Operators load a tall stack of punnets, rims 140 x 115 mm, from above, and this piece keeps one corner of the stack upright on a packing machine built 12 times a year. It stands on a plate at height zero and may rise as high as the rods round the stack, 768 mm; a collar at 214 mm leaves 4 mm outside the rims, and a steady bar lies against the outside of the 115 mm end from 617 to 637 mm. Two straps, 8 mm high, lie against the outside of the 140 mm side, with their middles at 380 and 638 mm, and run from 6 to 132 mm from the guide's corner. Rods guide the other sides, the load is light contact from punnets and hands, and the room is humid.

A corner guide has to be straight, smooth inside and thin enough for the collar. One fold in 1.5 mm stainless 304 gives all three, and the angle stiffens itself over its 750 mm height. With its outer faces 4 mm from the rims it leaves 2.5 mm for the punnets to slide.

The leg on the short end is 122 mm wide and covers the whole 115 mm rim, with a flat back for the steady bar. The other leg is 92 mm and leaves the rest of the long side open but for the two straps.

The free top corner of the wide leg is cut off at a slant from 637 mm up. The sheet is laser cut, deburred, folded, welded at plate, collar, straps and bar, and then painted dark.

The free top corner of the 92 mm leg has a radius of 10 mm, because hands load the punnets there and a square corner in 1.5 mm sheet could cut them. Laser-cut edges are sharp too, and paint draws thin over them, so all cut edges are broken by 0.3 mm while the sheet is still flat.

CAD program (build123d, mm):

```python
"""Stack guide. z is the height over the machine's floor: the plate that it stands on, the brief's height zero, is at z = 1185. x runs along the 140 mm side and y along the 115 mm end, both from the fold's outer corner."""

from build123d import *

X, Y, Z = Vector(1, 0, 0), Vector(0, 1, 0), Vector(0, 0, 1)
CUT = Mode.SUBTRACT
SHEET = 1.5


def across(axis, value):
    """The sketch plane across an axis, with the other two axes in their order, and the way along that axis."""
    return {"x": (Plane.YZ.offset(value), X), "y": (Plane.XZ.offset(-value), Y), "z": (Plane.XY.offset(value), Z)}[axis]


def prism(axis, lo, hi, outline, radius=0, mode=Mode.ADD):
    """An outline with rounded corners, extruded along an axis."""
    plane, way = across(axis, lo)
    with BuildSketch(plane) as sketch:
        Polygon(*outline, align=None)
        if radius:
            fillet(sketch.vertices(), radius)
    extrude(sketch.sketch, hi - lo, dir=way, mode=mode)


def folded(axis, lo, hi, line, thick=SHEET):
    """Sheet folded along a line, its metal on the left of it, with an inner radius of one thickness."""
    points = [Vector(*q) for q in line]
    ways = [(b - a).normalized() for a, b in zip(points, points[1:])]
    lefts = [Z.cross(w) for w in ways]
    shifts = [lefts[0], *[(a + b) / (1 + a.dot(b)) for a, b in zip(lefts, lefts[1:])], lefts[-1]]
    other = [q + s * thick for q, s in zip(points, shifts)]
    plane, way = across(axis, lo)
    with BuildSketch(plane) as sketch:
        Polygon(*[(q.X, q.Y) for q in points + other[::-1]], align=None)
        for k in range(1, len(points) - 1):
            outer, inner = (points[k], other[k]) if ways[k - 1].cross(ways[k]).Z > 0 else (other[k], points[k])
            fillet(sketch.vertices().sort_by_distance(inner)[0], thick)
            fillet(sketch.vertices().sort_by_distance(outer)[0], 2 * thick)
    extrude(sketch.sketch, hi - lo, dir=way)


DECK_Z = 1140
DECK_T = 6
DECK_TOP = DECK_Z + DECK_T
SPACER, MAGAZINE_T = 36, 3
MAGAZINE_Z = DECK_TOP + SPACER + MAGAZINE_T
POST_TOP = 1935
GUIDE_T = SHEET
GUIDE_LEGS = (92, 122)
STAY_TOP = 1822
HAND_R = 10  # of the top corner where hands load the punnets

with BuildPart() as p:
    folded("z", MAGAZINE_Z, POST_TOP, [(0, GUIDE_LEGS[1]), (0, 0), (GUIDE_LEGS[0], 0)], GUIDE_T)
    prism("x", 0, GUIDE_T, [(GUIDE_LEGS[1], STAY_TOP), (GUIDE_LEGS[1], POST_TOP), (62, POST_TOP)], mode=CUT)
    fillet(p.edges().filter_by(Axis.Y).sort_by_distance((GUIDE_LEGS[0], GUIDE_T / 2, POST_TOP))[0], HAND_R)
    # All cut edges are broken by 0.3 before the fold; the solid leaves that out

result = p.part
```
